Wheel motors and brakes hang under a mower's carriage, close above stubble and stones. This part shuts them in from below. Heights are from the axle; x is from the middle, y from the axle, rearward positive.

- Side plates: inner faces 800 mm apart, lower edges 130 mm down. They span y −150 to 205 from axle height up, and narrow to y ±110 at the bottom.
- Table above: underside 138 mm up, y −150 to 205, with M5 threads at x ±130 and ±375, y −138 and 193.
- The drives fill a radius of 97 mm. Two 30 mm bars run across at y ±85, 95 mm down.
- Two brake levers, 10 mm thick with 20 mm knobs, point rearward at axle height from x ±89 and swing about 35 mm toward the middle.
- At full travel, fixed parts enter from the front within x ±91, from 105 mm up. A separate pocket closes off that opening.
- Water must drain. Ten a year.

One folded trough closes front, bottom and rear, and the side plates close its ends. It is 2 mm 5052 sheet, laser-cut, folded with straight bends and powder-coated. At 798 mm wide it slips between the plates with 1 mm at each side.

The floor's underside lies 124 mm below the axle. That clears the cross bars by 12 mm and stays 6 mm above the side plates' lower edges, so those meet flat ground first; a stone between them strikes the floor, which can give 12 mm before it meets the cross bars. The lower walls slope in, 11° from upright at the front and 37° at the rear, to stay within the side plates' outline. The front is too steep for a ramp: it bends stubble down, but butts against a stone that stands higher than the floor. Brims at the top take eight M5 screws from below.

Each lever passes through a slot 58 × 16 mm, long enough for its swing and narrower than the knob; the lever is therefore screwed in after the cover is up. The front wall is cut away over 210 mm from 96 mm upward, for the fixed parts. Two 7 mm holes drain the floor.

The part in build123d (millimetres):

```python
"""Belly cover."""

from build123d import *

AXLE_Z = 260
MOTOR_BACK = 125
RELEASE_AT = 36
BODY_HALF = 420
CARRIAGE_FRONT, CARRIAGE_REAR, CARRIAGE_TOP, CARRIAGE_LOW = -150, 205, 410, 130
TABLE_T, CHEEK_T, BELLY_T, BELLY_BRIM = 12, 20, 2, 27
BELLY_FRONT, BELLY_REAR = CARRIAGE_FRONT + BELLY_BRIM, CARRIAGE_REAR - BELLY_BRIM
TABLE_Z = CARRIAGE_TOP - TABLE_T
CHEEK_IN = BODY_HALF - CHEEK_T
BELLY_SCREWS = [(x, y) for x in (-375, -130, 130, 375) for y in (CARRIAGE_FRONT + 12, CARRIAGE_REAR - 12)]
SPIGOT_NOTCH, POCKET_LOW = (210, 78), 356  # cut for the fixed parts: width, depth from the table's front edge; its lower edge above the ground
UP = (0, 0, 1)
DOWN = (0, 0, -1)
SIDES = (-1, 1)
STANDING = (Align.CENTER, Align.CENTER, Align.MIN)


def pair_of(pitch, y=0, z=0, x=0):
    return [(x + s * pitch / 2, y, z) for s in SIDES]


def both_halves(half):
    """A symmetric row of corners from its half at +x."""
    return [*half, *[(-c[0], *c[1:]) for c in reversed(half)]]


def outline(corners):
    """A sketch through corners (x, y) or (x, y, radius)."""
    points = [c[:2] for c in corners]
    turning = sum(a[0] * b[1] - b[0] * a[1] for a, b in zip(points, points[1:] + points[:1]))
    with BuildSketch() as sketch:
        Polygon(*(points if turning > 0 else points[::-1]), align=None)
        for x, y, radius in (c for c in corners if len(c) == 3):
            fillet(sketch.vertices().sort_by_distance((x, y, 0))[0], radius)
    return sketch.sketch


def pad(corners, depth, plane=Plane.XY, mode=Mode.ADD):
    extrude(plane * outline(corners), depth, dir=plane.z_dir, mode=mode)


def slab(length, width, low, high, radius=0, at=(0, 0), mode=Mode.ADD):
    """An upright block with rounded corners."""
    corners = [(at[0] + a * length / 2, at[1] + b * width / 2) + ((radius,) if radius else ()) for a, b in ((-1, -1), (1, -1), (1, 1), (-1, 1))]
    pad(corners, high - low, Plane.XY.offset(low), mode)


def boss(points, way, d, length, mode=Mode.ADD):
    with Locations(*[Plane(origin=p, z_dir=way).location for p in points]):
        Cylinder(d / 2, length, align=STANDING, mode=mode)


def drill(points, way, d, depth):
    """Plain holes; a thread that runs right through is such a hole at its major diameter."""
    boss(points, way, d, depth, Mode.SUBTRACT)


def strip(path, t, radius, width, plane=Plane.YZ):
    """A bent strip: path gives the corners of its middle plane, radius is inside, and it lies evenly about the plane."""
    points = [Vector(*p) for p in path]
    ways = [(b - a).normalized() for a, b in zip(points, points[1:])]
    left, right = [], []
    for p, before, after in zip(points, ways[:1] + ways, ways + ways[-1:]):
        out = Vector(-before.Y - after.Y, before.X + after.X) * (t / 2 / (1 + before.dot(after)))
        hand = before.cross(after).Z
        radii = [(), ()] if abs(hand) < 1e-6 else [(radius,), (radius + t,)][::1 if hand > 0 else -1]
        left.append(((p + out).X, (p + out).Y, *radii[0]))
        right.append(((p - out).X, (p - out).Y, *radii[1]))
    pad(left + right[::-1], width, plane.offset(-width / 2))


DRAIN = 7  # drain holes in the floor


def spigot_notch(low, high):
    slab(SPIGOT_NOTCH[0], 2 * SPIGOT_NOTCH[1], low, high, 6, (0, CARRIAGE_FRONT), Mode.SUBTRACT)


top, waist, floor = TABLE_Z - BELLY_T / 2 - AXLE_Z, -22, CARRIAGE_LOW + 7 - AXLE_Z
with BuildPart() as cover:
    strip([(CARRIAGE_REAR - 1, top), (BELLY_REAR, top), (BELLY_REAR, waist), *both_halves([(103, floor)]), (BELLY_FRONT, waist), (BELLY_FRONT, top), (CARRIAGE_FRONT + 1, top)],
          BELLY_T, 3, 2 * CHEEK_IN - 2)
    drill([(x, y, TABLE_Z - AXLE_Z) for x, y in BELLY_SCREWS], DOWN, 6.6, BELLY_T)
    drill(pair_of(600, z=CARRIAGE_LOW - AXLE_Z), UP, DRAIN, 10)
    with BuildSketch(Plane.XZ.offset(-BELLY_REAR - BELLY_T)):  # the brakes' hand levers swing in these
        with Locations(*pair_of(2 * (MOTOR_BACK - RELEASE_AT - 20))):
            SlotOverall(58, 16)
    extrude(amount=2 * BELLY_T, mode=Mode.SUBTRACT)
    spigot_notch(POCKET_LOW - AXLE_Z, top + BELLY_T)

result = cover.part
```
